This piece closes the lower end of a shock absorber's oil-filled tube and joins it to the lower mounting ring. Measure everything from the mounting bolt's centre, along the damper's axis.

- Mounting ring: 30 mm outside, 18 mm wide, its axis across the damper. It touches the cap at 15 mm and is welded there.
- Tube: mild steel, 30 mm outside, 27 mm bore. Its end is at 24.5 mm, and that joint must be welded oil-tight.
- Valve body inside: it stands at 17.5 mm, 23.2 mm across. It centres itself on a 4.5 mm corner radius below a 24.5 mm bore, and oil must pass round it.

A hard landing sends 2,500 N along the axis. Mud and hose water reach the outside. Nothing may stand out beyond 35 mm diameter. We need 100,000 a year.

The cap needs a floor between ring and valve, a true inside corner, and a shoulder that can be welded to the tube. At 100,000 a year I cold-head it from C10C steel, which welds well. The shape has no undercuts, so it leaves the die straight. It is chromed after welding.

The floor is 2.5 mm thick, which fills the space from the ring at 15 mm to the valve at 17.5 mm. Inside, the 24.5 mm bore and 4.5 mm corner radius centre the valve body and leave 0.65 mm all round for oil. Outside, a 6 mm radius follows that corner and keeps at least 1.5 mm of wall there.

A spigot of 26.9 mm enters the tube's 27 mm bore by 3 mm. It centres the tube and backs the weld. The shoulder below it is shown with its weld bead, 31 mm across.

CAD program (CadQuery, mm):

```python
"""Base cap. z = 0 is the face that touches the mounting ring, 15 mm from the bolt's centre; +z points into the tube."""

import math

import cadquery as cq

CAP_D, CAP_H, CAP_R, BEAD_R, BEAD_Z = 31, 9.5, 6, 3.5, 7.5
CAP_T, CAP_BORE, CAP_FILLET, CAP_SPIGOT_D, CAP_SPIGOT_H = 2.5, 24.5, 4.5, 26.9, 3

# A dome, a shoulder for the tube, and a spigot that centres the tube and backs the weld.
top = CAP_H + CAP_SPIGOT_H
dome = cq.Workplane("XY").circle(CAP_SPIGOT_D / 2).extrude(top).edges("<Z").fillet(CAP_R)

# the shoulder is drawn with the weld bead that covers it
bead_x = CAP_D / 2 - BEAD_R
shoulder_x = bead_x + math.sqrt(BEAD_R**2 - (CAP_H - BEAD_Z) ** 2)
shoulder = (
    cq.Workplane("XZ")
    .moveTo(bead_x, BEAD_Z - BEAD_R)
    .threePointArc((CAP_D / 2, BEAD_Z), (shoulder_x, CAP_H))
    .lineTo(bead_x, CAP_H)
    .close()
    .revolve(360, (0, 0), (0, 1))
)

bore = (
    cq.Workplane("XY", origin=(0, 0, CAP_T))
    .circle(CAP_BORE / 2)
    .extrude(top - CAP_T)
    .edges("<Z")
    .fillet(CAP_FILLET)
)

cap = dome.union(shoulder).cut(bore)

result = cap
```
